One side of a small camera yoke holds the tilt motor: 18.5 mm across, 8.6 long, 0.007 N m at most, with two M2 threads 12 mm apart in its back and seven 0.5 mm wires. Measured from the point where tilt and pan axes cross, the motor's turning bell meets the camera's side 12 mm out along the tilt axis. The cheek may begin 12.5 mm out, beside the camera, and must stay with its screws inside a dome of 25.5 mm radius. It stands on a 2 mm plate whose top lies 19 mm below the axis, with two 2.4 mm holes 10 mm apart at 17.25 mm out and a 4.3 mm wire hole between them at 18.95. The space is dry; 200 a year.

Motor, wires and screws must share the little room between camera and dome. Sintered PA12 suits this, since the wire way can run inside the part, and the loads are tiny.

The cheek is a 23 mm round on a 15 mm stem, 9.5 mm thick. A 19.5 mm pocket, 8.1 deep, takes the motor and leaves a 1.75 mm rim and a 1.4 mm back, through which two M2 screws hold it. The bell turns with 0.5 mm to spare all round, and stands 0.5 mm out of the pocket to reach the camera. With its outer edge rounded to 0.8 mm, the cheek stays about 0.9 mm inside the dome.

A 2.4 mm bore leads the seven wires, a bundle of 1.6 mm, from the pocket down the stem. It leaves through a 4 mm spigot that locates the cheek in the plate and keeps the wires off the metal edge. Two 1.7 mm pilot holes, 7.5 deep, take tapping screws from below.

CAD program (CadQuery, mm):

```python
"""Motor cheek."""

import math

import cadquery as cq

CLEAR = {2: 2.4, 3: 3.4, 4: 4.5, 5: 5.5, 6: 6.6}  # clearance holes
PLATE_T = 2
PILOT_HOLE, PILOT_DEPTH = 1.7, 7.5  # 2.2 mm tapping screws, with two diameters of full thread behind their points
TILT_RISE = 21
CHEEK_T = 9.5
CHEEK_D = 23
STEM_W = 15
STEM_SCREWS = 10
STEM_H = TILT_RISE - PLATE_T
WIRE_WAY, WIRE_WAY_OUT, SPIGOT_D = 2.4, 1.7, 4  # down the cheek
TILT_MOTOR_D = 18.5
TILT_POCKET = 8.1
TILT_SCREWS = 12


def cheek_shape():
    """z runs outward along the tilt axis from the cheek's inner face, y up."""
    neck_y = -math.sqrt((CHEEK_D / 2) ** 2 - (STEM_W / 2) ** 2)
    body = (
        cq.Workplane("XY")
        .moveTo(-STEM_W / 2, -STEM_H)
        .lineTo(STEM_W / 2, -STEM_H)
        .lineTo(STEM_W / 2, neck_y)
        .threePointArc((0, CHEEK_D / 2), (-STEM_W / 2, neck_y))
        .close()
        .extrude(CHEEK_T)
        .edges("|Z")
        .edges(">Y")
        .fillet(6)
    )
    body = body.faces(">Z").edges("not <Y").fillet(0.8)

    foot = cq.Workplane(cq.Plane(origin=(0, -STEM_H, CHEEK_T / 2), xDir=(1, 0, 0), normal=(0, 1, 0)))
    pilots = foot.rarray(STEM_SCREWS, 1, 2, 1).circle(PILOT_HOLE / 2).extrude(PILOT_DEPTH)
    # the spigot locates the cheek and keeps the wires off the plate
    spigot = foot.center(0, -WIRE_WAY_OUT).circle(SPIGOT_D / 2).extrude(-PLATE_T)
    wire_way = (
        foot.workplane(offset=-PLATE_T)
        .center(0, -WIRE_WAY_OUT)
        .circle(WIRE_WAY / 2)
        .extrude(PLATE_T + STEM_H)
    )
    return body.cut(pilots).union(spigot).cut(wire_way)


motor = cq.Workplane("XY").circle((TILT_MOTOR_D + 1) / 2).extrude(TILT_POCKET)
screws = cq.Workplane("XY").rarray(TILT_SCREWS, 1, 2, 1).circle(CLEAR[2] / 2).extrude(CHEEK_T)

result = cheek_shape().cut(motor).cut(screws)
```
